When a robot loses power, this pin drops between the arms of a wheel on the motor shaft and stops it. When power is on, a solenoid lifts it.

Heights count from the top of the pin's guide in the aluminium housing. The guide is a 4 mm hole, 12 mm deep, 28.5 mm from the wheel's axis. The wheel's steel arms reach out to a radius of 26 mm and lie from 0.8 to 2.7 mm; its hub has a radius of 18.5 mm. Lifted, the pin must clear them by 0.8 mm. The solenoid's bore is 4.5 mm, opens at 10.4 mm and ends at 20 mm. It pulls with only 0.75 N, and only on magnetically soft metal. A spring, 4.8 mm inside and 5.4 mm outside, pushes down from the solenoid's foot.

An arm strikes the pin sideways at the motor's speed, up to 3030 rpm. The wheel has a moment of inertia of about 4 kg mm² and sits in a friction clutch, so once it stands, the shaft pushes it on with about 170 N until the clutch has stopped the motor. 15,000 a year.

The pin needs two natures: hard where the wheel strikes and where it slides, magnetically soft where the solenoid pulls. Low-carbon C10C gives both. The collar and lower stem are case-hardened, and the upper stem stays soft as the armature.

The guide lies outside the wheel, so a plain 4 mm pin would miss the arms. A collar of 9.5 mm reaches 2.25 mm in past their tips. It is 2.5 mm high, rests on the guide when dropped, and is also the spring's seat. Cold heading forms it from wire without cutting, which suits 15,000 a year.

The lower stem is 8 mm long, so 4.5 mm stay guided after the 3.5 mm lift. The steady push lands about 1.65 mm above the guide: 170 N there gives some 47 MPa in the stem. If an arm catches the pin half-way down, the lever grows to as much as 2.7 mm and the stress to 76 MPa. The first knock is far harder: at 3030 rpm the wheel alone carries 0.2 J, and to stop it within, say, 0.1 mm takes 2 kN on average. That is 550 MPa at the short lever and 900 MPa at the long one, where the core of C10C yields at some 300 MPa and only the hard skin bears more. So the stem may bend and jam in its guide. Before the heading tools are ordered, sample pins must stand repeated power cuts at full speed without bending. The upper stem is 14 mm long and meets the end of the solenoid's bore when lifted. Both stems are ground to 3.94 mm, to slide under a pull of 0.75 N.

CAD program (CadQuery, mm):

```python
"""Brake pin."""

import cadquery as cq

BRAKE_PIN_D = 4
BRAKE_COLLAR_D = 9.5
BRAKE_COLLAR_T = 2.5
BRAKE_STEM = 8
BRAKE_ARMATURE = 14


def brake_pin():
    """The lower stem runs in the housing; the upper one, which stays soft iron, is the solenoid's armature."""
    r, collar, top = BRAKE_PIN_D / 2 - 0.03, BRAKE_COLLAR_D / 2, BRAKE_COLLAR_T + BRAKE_ARMATURE
    return (
        cq.Workplane("XZ")
        .polyline([
            (0, -BRAKE_STEM), (r - 0.4, -BRAKE_STEM), (r, 0.4 - BRAKE_STEM), (r, 0), (collar, 0),
            (collar, BRAKE_COLLAR_T), (r, BRAKE_COLLAR_T), (r, top - 0.4), (r - 0.4, top), (0, top),
        ])
        .close()
        .revolve(360, (0, 0, 0), (0, 1, 0))
    )


result = brake_pin()
```
